- One pulley for five places in a robot arm: on three small motors and on two wrist shafts. 2,000 a year.
- Belts: HTD, 3 mm pitch, 6 mm wide. The design uses 24 teeth on each of these.
- All shafts are 8 mm, with a 3 mm wide key that stands out 1.2 mm.
- On the wrist shafts, 16.5 mm of shaft stand beyond a ball bearing. The pulley bears on its inner ring, 10.6 mm across. On the tighter of the two shafts, the housing round that bearing stands 1.5 mm proud of the ring and is 26 mm across, with a 13.5 mm hole.
- On the motors, 20.5 mm of shaft are free.
- Up to 0.8 N m at peak, and up to 4,900 rpm, reversing.
- Closed, dry housings.

Making one pulley fit all five places gives a single batch of 2,000 a year. The wrist shafts set its length at 16.5 mm, which also fits the motors.

It is turned from 6061, with milled grooves and a broached keyway. The tips are 22.2 mm across and the teeth 7.5 mm wide for the 6 mm belt. A 25 mm rim, 1 mm thick, guides the belt on the hub side.

At the other end a nose 10.5 mm across and 2 mm long bears on the bearing's inner ring only. It holds the teeth 0.5 mm clear of the housing, which stands 1.5 mm proud. The keyway cuts through the nose on one side.

The hub is 19 mm across and 6 mm long. Its M3 set screw presses on the key through 4 mm of metal.

CAD program (CadQuery, mm):

```python
"""Small pulley. z = 0 is the hub's free end; the nose meets the bearing at z = 16.5."""

import math
import cadquery as cq

KEY_3 = dict(side=3, out=1.2)  # DIN 6885 A; out: how far it stands out of its shaft
KEY_ROOM = 0.3
PULLEY_24_3M = dict(pitch=3, teeth=24, bore=8, hub=19, hub_length=6, width=7.5, nose=2, m=3, key=KEY_3)
PULLEY_RIM = 1
HTD = {3: dict(line=0.38, groove=1.9, depth=1.3, tip=0.2)}


def outline_of(steps, sign=1, edge=0.3):
    """The (r, z) line of a stepped outside (sign 1) or bore (sign -1), with its free edges broken."""
    start, (d, _) = steps[0], steps[1]
    points = [(d / 2 - sign * edge, start), (d / 2, start + edge)]
    for (a, z), (b, _) in zip(steps[1:], steps[2:]):
        if sign * (b - a) > 0:
            points += [(a / 2, z), (b / 2 - sign * edge, z), (b / 2, z + edge)]
        else:
            points += [(a / 2, z - edge), (a / 2 - sign * edge, z), (b / 2, z)]
    d, end = steps[-1]
    return points + [(d / 2, end - edge), (d / 2 - sign * edge, end)]


def turned(outside, inside):
    points = outline_of(outside) + outline_of(inside, -1)[::-1]
    return cq.Workplane("XZ").polyline(points).close().revolve(360, (0, 0, 0), (0, 1, 0))


def tip_diameter(pulley):
    return round(pulley["teeth"] * pulley["pitch"] / math.pi - 2 * HTD[pulley["pitch"]]["line"], 2)


def pulley_steps(pulley):
    rim, d = pulley["hub_length"] + PULLEY_RIM, tip_diameter(pulley)
    outside = [0, (pulley["hub"], pulley["hub_length"]), (round(d + pulley["pitch"]), rim), (d, rim + pulley["width"])]
    outside += [(10.5, rim + pulley["width"] + pulley["nose"])]  # bears on a bearing's inner ring
    return outside, [0, (pulley["bore"], outside[-1][1])]


def groove_points(pulley):
    """Half of an HTD groove on the x axis: where the tip's round begins, its middle, its centre, and the centre of the groove's bottom."""
    form, r = HTD[pulley["pitch"]], tip_diameter(pulley) / 2 + 0.02
    side = form["groove"] / 2 + form["tip"]
    centre = cq.Vector(math.sqrt((r - form["tip"]) ** 2 - side**2), side)
    tip = centre.normalized() * r
    middle = centre + (centre.normalized() + cq.Vector(0, -1)).normalized() * form["tip"]
    return tip, middle, centre, cq.Vector(r - form["depth"] + form["groove"] / 2, 0)


def groove_outline(pulley, z):
    (tip, middle, centre, bottom), half = groove_points(pulley), HTD[pulley["pitch"]]["groove"] / 2
    return (
        cq.Workplane("XY", origin=(0, 0, z))
        .moveTo(bottom.x, half)
        .lineTo(centre.x, half)
        .threePointArc((middle.x, middle.y), (tip.x, tip.y))
        .lineTo(tip.x + 1, 0)
        .lineTo(tip.x, -tip.y)
        .threePointArc((middle.x, -middle.y), (centre.x, -half))
        .lineTo(bottom.x, -half)
        .threePointArc((bottom.x - half, 0), (bottom.x, half))
        .close()
    )


pulley = PULLEY_24_3M

rim = pulley["hub_length"] + PULLEY_RIM
groove = groove_outline(pulley, rim).extrude(pulley["width"]).val()
grooves = cq.Workplane("XY").polarArray(0, 0, 360, pulley["teeth"]).eachpoint(lambda loc: groove.moved(loc))

screw_hole = (
    cq.Workplane("YZ", origin=(0, 0, pulley["hub_length"] / 2))
    .circle(pulley["m"] / 2)
    .extrude(pulley["hub"])
)

# Toward +x: the keyway through the hub
keyway = cq.Workplane("XY").box(
    pulley["bore"] / 2 + pulley["key"]["out"] + KEY_ROOM,
    pulley["key"]["side"],
    rim + pulley["width"] + pulley["nose"],
    centered=(False, True, False),
)

wheel = turned(*pulley_steps(pulley)).cut(grooves).cut(screw_hole).cut(keyway)

result = wheel
```
